Three cable trunks enter a hollow aluminium pedestal in a vacuum chamber through a hole in its side. The hole's edge would cut them, since they shift a little whenever the stage above turns by up to 75° each way.

The guard for this edge must
- fit a 30 mm radial hole in a round wall, 100 mm outside and 88 mm inside diameter;
- pass trunks that are 21.2 mm across together;
- go in from outside by hand and stay in, as nobody can reach the inside later;
- work at 10⁻⁵ mbar without lubricant.

One piece is needed.

PTFE suits this: it is slippery when dry, soft against cable jackets and gives off little gas. It also yields enough to snap in. One piece is simply turned from rod.

The bore is 24 mm, with 1 mm chamfers at both ends where the trunks bend. A 36 mm flange, 2 mm thick, stops it outside.

The neck is 29.9 mm in diameter. Its length follows from the curved wall. Measured from the flange, the hole's inner edge lies 6 mm deep at top and bottom, but 50 − √(44² − 15²) = 8.6 mm at the sides. A 9.2 mm neck lets the barb spring out behind that deepest edge.

The barb is 30.8 mm across, 0.4 mm over the hole on each side, and tapers to 29 mm at its tip to lead in.

The model, in CadQuery:

```python
"""Cable bush."""

import cadquery as cq

LEAD_IN = 0.5
INLET_D = 30
INLET_BORE = 24
INLET_FLANGE_D = 36
INLET_FLANGE_T = 2
INLET_NECK = 9.2
INLET_BARB = 0.4

bore = INLET_BORE / 2
flange = INLET_FLANGE_D / 2
neck = INLET_D / 2 - 0.05
barb = INLET_D / 2 + INLET_BARB
bottom = -INLET_NECK - 3

bush = (
    cq.Workplane("XZ")
    .polyline([
        (bore, INLET_FLANGE_T - 1),
        (bore + 1, INLET_FLANGE_T),
        (flange - LEAD_IN, INLET_FLANGE_T),
        (flange, INLET_FLANGE_T - LEAD_IN),
        (flange, 0),
        (neck, 0),
        (neck, -INLET_NECK),
        (barb, -INLET_NECK),
        (barb, -INLET_NECK - 0.4),
        (INLET_D / 2 - LEAD_IN, bottom),
        (bore + 1, bottom),
        (bore, bottom + 1),
    ])
    .close()
    .revolve(360, (0, 0), (0, 1))
)

result = bush
```
